A hand-turned wheel is wanted for the height screw of a heat press. It is formed directly on a knurled steel core, Ø21 mm, of which the upper 15.5 mm is available. Below that a 9 mm neck must stay bare for a cross pin.

Take the lower end of the knurl as zero. The press's head is 11 mm below it, flat but for four screw heads, which stand 3.6 mm high and reach 28 mm from the axis, and fingers must get between head and rim. A controller case stands to one side, 51 mm from the axis, with its top at +7.

The worst torque is 6 Nm, when someone turns the wheel with the press locked. The head below is warm, not hot. Quantity: 4,000 a year.

The wheel is phenolic, pressed round the core in one shot. It stays stiff when warm and needs no separate fixing.

The rim is 78 mm across and 10 mm high. At 6 Nm the hand pushes with 6,000/39 = 154 N, and 12 mm remains to the controller's side. The rim starts 11.5 mm above zero, so fingers have about 22 mm over the head, 19 mm over its screws, and its underside is higher than the case's top.

A 29 mm boss surrounds the core. On the knurl, 6 Nm makes only 0.6 MPa of shear. The top is dished 49 mm wide and 6 mm deep, down to the core's end, which leaves a 4 mm web and avoids a thick lump that cures slowly. The web sees about 1 MPa.

Boss, rim and dish have slight draft, and most edges are rounded 1 mm for the hand. The rim's lower outer edge stays sharp at the mould's parting.

The model, in CadQuery:

```python
"""Handwheel."""

import cadquery as cq

HUB_D = 21
HUB_L = 24.5
HUB_NECK = 9
WHEEL_D, WHEEL_RIM, WHEEL_H, WHEEL_BOSS, WHEEL_DISH = 78, 10, 21.5, 29, 49

rim, dish, boss, floor, under = WHEEL_D / 2, WHEEL_DISH / 2, WHEEL_BOSS / 2, HUB_L - HUB_NECK, WHEEL_H - WHEEL_RIM
wheel = (
    cq.Workplane("XZ")
    .polyline([
        (HUB_D / 2, 0), (boss, 0), (boss + 0.3, under), (rim, under), (rim - 0.3, WHEEL_H), (dish, WHEEL_H),
        (dish - 0.5, floor), (HUB_D / 2, floor),
    ])
    .close()
    .revolve(360, (0, 0), (0, 1))
)

# every circular edge but those of the bore and the rim's lower edge
wheel = (
    wheel.edges("%CIRCLE")
    .filter(lambda e: HUB_D / 2 + 1 < e.radius() < rim - 0.1)
    .fillet(1)
)

result = wheel
```
